- This bar ties the two feet of an easel together near the floor. Two are used, one in front and one behind.
- The feet are parallel, with 318 mm between their inner faces and 367 mm between centres.
- Each foot has a mortise for the bar, 38.2 mm wide horizontally, 8.2 mm high and 25 mm deep, centred 32 mm above the floor. The bar is glued into both.
- Worst load: the laden easel, 21.5 kg, is dragged by one foot. The other foot drags behind with about 53 N, and the two bars keep the feet square.
- Indoor use, 30 to 70 % humidity.
- Needed: 600 a year.

Dragging racks the feet in the horizontal plane with 53 N × 0.367 m = 19.4 N m, shared by four bar ends at 4.9 N m each. So the bar lies flat, 50 mm wide and 24 mm high, with its stiff direction in that plane.

The tenons are 38 × 8 mm and 24 mm long. Bending in them is 4,900 / (8 × 38² / 6) = 2.5 MPa, low for ash. They leave shoulders of 6 mm at the edges and 8 mm above and below, which seat on the feet and help keep them square. Between shoulders the bar measures 318 mm, and 366 mm over the tenons.

It is routed from planed ash, grain lengthwise. Both cheeks of a tenon are cut from one zero, so its thickness holds. The four long edges have 3 mm chamfers, stopped short of the shoulders so that these stay full.

The model, in OpenSCAD:

```openscad
// Stretcher. Its origin is the middle of the bar, 32 mm above the floor; Z is up.

$fn = 96;

STRETCHER_TENON = [38, 8, 24];
SMALL_CHAMFER = 3;
CHAMFER_STOP = 18;  // a stopped chamfer sweeps out short of each joint
RUN_OUT_R = 30;
INSIDE_W = 318;
STRETCHER_W = 50;
STRETCHER_T = 24;
CROSS_RUNS = [[CHAMFER_STOP - INSIDE_W / 2, INSIDE_W / 2 - CHAMFER_STOP]];

function run_out(size) = sqrt(pow(RUN_OUT_R, 2) - pow(RUN_OUT_R - size, 2));

// The waste along both edges of a face that lies along X on the XY plane.
module stopped_chamfers(width, size, left, right) {
    for (edge = [[1, left], [-1, right]])
        for (run = edge[1])
            hull()
                for (x = [run[0] + run_out(size), run[1] - run_out(size)])
                    translate([x, edge[0] * (width / 2 - size + RUN_OUT_R), -2 * size])
                        cylinder(h = 4 * size, r1 = RUN_OUT_R - 2 * size, r2 = RUN_OUT_R + 2 * size);
}

module stretcher() {
    width = STRETCHER_W;
    thickness = STRETCHER_T;
    tenon = STRETCHER_TENON;
    size = SMALL_CHAMFER;

    difference() {
        union() {
            cube([INSIDE_W, width, thickness], center = true);
            cube([INSIDE_W + 2 * tenon[2], tenon[0], tenon[1]], center = true);
        }
        for (angle = [0, 180])
            rotate([angle, 0, 0])
                translate([0, 0, thickness / 2])
                    stopped_chamfers(width, size, CROSS_RUNS, CROSS_RUNS);
    }
}

stretcher();
```
